A connector box in the foot of an industrial robot is closed by a flat steel plate. This part seals the joint.

- Datum: the centre of the box opening, on its milled face.
- Opening: 268 x 114 mm, corner radius 12.
- Closing plate: 300 x 146 mm, corner radius 6, 6 mm thick.
- Six M6 screws pass through the joint at (±141, ±50) and (0, ±64).
- Keep dust and splashes out to IP54, at 5 to 45 °C, with some oil about.
- The plate comes off for service and goes back on.
- 150 a year.

The joint needs something soft that follows a painted plate and a milled face, and that survives oil. NBR sheet does both. At 150 a year it is laser cut, so it needs no cutting die.

I choose 1.5 mm: enough to give under the screws, yet thin enough that the plate does not bow much between them. The outline follows the plate, 300 x 146 with 6 mm corners, so its edges also locate the gasket by eye. The window follows the opening, 268 x 114, so no rubber hangs into the box. That leaves a band 16 mm wide all round.

The six holes are 6.6 mm and lie wholly inside the band. They leave 3.7 mm of rubber toward the opening, so the seal runs unbroken on the inner side of every screw. One closed piece has no joints to leak.

The part in FreeCAD (millimetres):

```python
"""Panel gasket."""

import FreeCAD as App
import Part
from FreeCAD import Vector


def corners(x, y):
    return (x, y), (-x, y), (-x, -y), (x, -y)


def rounded_plate(length, width, radius, thickness):
    box = Part.makeBox(length, width, thickness, Vector(-length / 2, -width / 2, 0))
    upright = [e for e in box.Edges if abs(e.CenterOfMass.z - thickness / 2) < 1e-6]
    return box.makeFillet(radius, upright)


CLEARANCE = {4: 4.5, 5: 5.5, 6: 6.6, 8: 9, 10: 11, 12: 13.5, 14: 15.5, 16: 17.5}
# the connector box, walled off from the rest of the robot's foot
BOX_W = 300
BOX_WALL = 16
BOX_WINDOW_Z = (26, 140)
BOX_GASKET = 1.5
CONNECTOR_PLATE = (BOX_W, 146)
PANEL_BOLTS_SPOTS = (*corners(141, 50), (0, 64), (0, -64))
PANEL_BOLTS_D = 6
BOX_WINDOW = (BOX_W - 2 * BOX_WALL, BOX_WINDOW_Z[1] - BOX_WINDOW_Z[0], 12)

gasket = rounded_plate(*CONNECTOR_PLATE, 6, BOX_GASKET)
gasket = gasket.cut(rounded_plate(*BOX_WINDOW, BOX_GASKET))
for x, y in PANEL_BOLTS_SPOTS:
    gasket = gasket.cut(Part.makeCylinder(CLEARANCE[PANEL_BOLTS_D] / 2, BOX_GASKET, Vector(x, y, 0)))

result = gasket
Part.show(result)
```
